Three speed gears have to move together along a splined shaft, and we need the sleeve that carries them. A fitter shifts it by hand, at rest, 36 mm to either side of its middle position.

The gears are separate pieces with 50 mm bores and keyways 14 mm wide. Side by side they make a stack 52 mm long; its middle is the datum. Any one of them, the middle one only 16 mm wide, may have to carry the full 74 N m. The shaft has a 6 x 26 x 32 spline to ISO 14.

A fork moves the sleeve. Its jaws are 9.8 mm thick, centred 37 mm to the right of the datum, with a half-round mouth of 39 mm. Other parts limit the sleeve to 32.5 mm left and 47.5 mm right of the datum. It turns at 514 rpm in splashing oil. Quantity: 120 a year.

Gears, spline and fork meet in one turned sleeve, 78.5 mm long. It reaches from 32 mm left to 46.5 mm right of the datum, just inside its limits.

The gears sit on a ground 50 mm seat, between circlip grooves that begin 26 mm to each side. One keyway, 14 mm wide and 5.5 mm deep, serves all three. Its flanks are only 4.5 mm high, because the round seat falls away by 1 mm at the keyway's sides. A single gear loads one flank with 74 / 0.025 = 3.0 kN, or 41 MPa on 16 x 4.5 mm. The keyway's floor stays 3.5 mm above the spline.

The fork's groove is 10 mm wide and 38 mm across its floor, which leaves 0.2 mm for the jaws and 0.5 mm round the mouth. The collar beyond it is 49 mm, not 50, so that the right-hand gear can be slid on over it.

The spline runs through the whole length, which guides the sleeve against the fork's one-sided push. The material is 42CrMo4; the spline is broached and the keyway slotted from the left end.

The model, in FreeCAD:

```python
"""Cluster. The sleeve that carries the three sliding gears on one key, between two circlips, and has the fork's groove."""

import math

import FreeCAD as App
import Part
from FreeCAD import Vector

Z = Vector(0, 0, 1)
SIDES = (-1, 1)
K6 = 0.012
GEAR_WIDTH = 16
SPLINE = (26, 32, 6)
CLUSTER_PITCH = 18
CLUSTER_HALF, CLUSTER_ENDS, FORK_GROOVE = CLUSTER_PITCH + GEAR_WIDTH / 2, (-32, 46.5), (32, 42)      # about the middle gear
CIRCLIP = (47, 2.15, 59)


def circlip_groove(face, side):
    """For a circlip on that side of a hub's face."""
    root, width, outside = CIRCLIP
    z0, z1 = sorted((face, face + side * width))
    return turned([(root / 2, z0), (outside / 2, z0), (outside / 2, z1), (root / 2, z1)])


def turned(profile):
    """A profile of (radius, z) corners revolved about z."""
    points = [Vector(r, 0, z) for r, z in profile]
    face = Part.Face(Part.makePolygon(points + points[:1]))
    return face.revolve(Vector(0, 0, 0), Z, 360)


def spline_face(minor, major, width, z=0.0):
    """Six straight-sided splines to ISO 14."""
    def at(d, angle):
        return Vector(d / 2 * math.cos(angle), d / 2 * math.sin(angle), z)

    root, tip = math.asin(width / minor), math.asin(width / major)
    pitch = math.pi / 3
    edges = []
    for i in range(6):
        a = i * pitch
        edges += [
            Part.LineSegment(at(minor, a - root), at(major, a - tip)).toShape(),
            Part.Arc(at(major, a - tip), at(major, a), at(major, a + tip)).toShape(),
            Part.LineSegment(at(major, a + tip), at(minor, a + root)).toShape(),
            Part.Arc(at(minor, a + root), at(minor, a + pitch / 2), at(minor, a + pitch - root)).toShape(),
        ]
    return Part.Face(Part.Wire(edges))


FORK_MOUTH = 39

d, (start, end) = 50, CLUSTER_ENDS
width, depth = 14, 5.5
edge = 0.3
r0, r1 = (d + K6) / 2, (d - 1) / 2
neck = (FORK_MOUTH - 1) / 2

part = turned([
    (0, start),
    (r0 - edge, start),
    (r0, start + edge),
    (r0, FORK_GROOVE[0]),
    (neck, FORK_GROOVE[0]),
    (neck, FORK_GROOVE[1]),
    (r1, FORK_GROOVE[1]),
    (r1, end - edge),
    (r1 - edge, end),
    (0, end),
])
for side in SIDES:
    part = part.cut(circlip_groove(side * CLUSTER_HALF, side))
part = part.cut(Part.makeBox(d / 2 + depth, width, FORK_GROOVE[0] - start, Vector(d / 2 - depth, -width / 2, start)))
part = part.cut(spline_face(*SPLINE, start).extrude(Z * (end - start)))

result = part.removeSplitter()
Part.show(result)
```
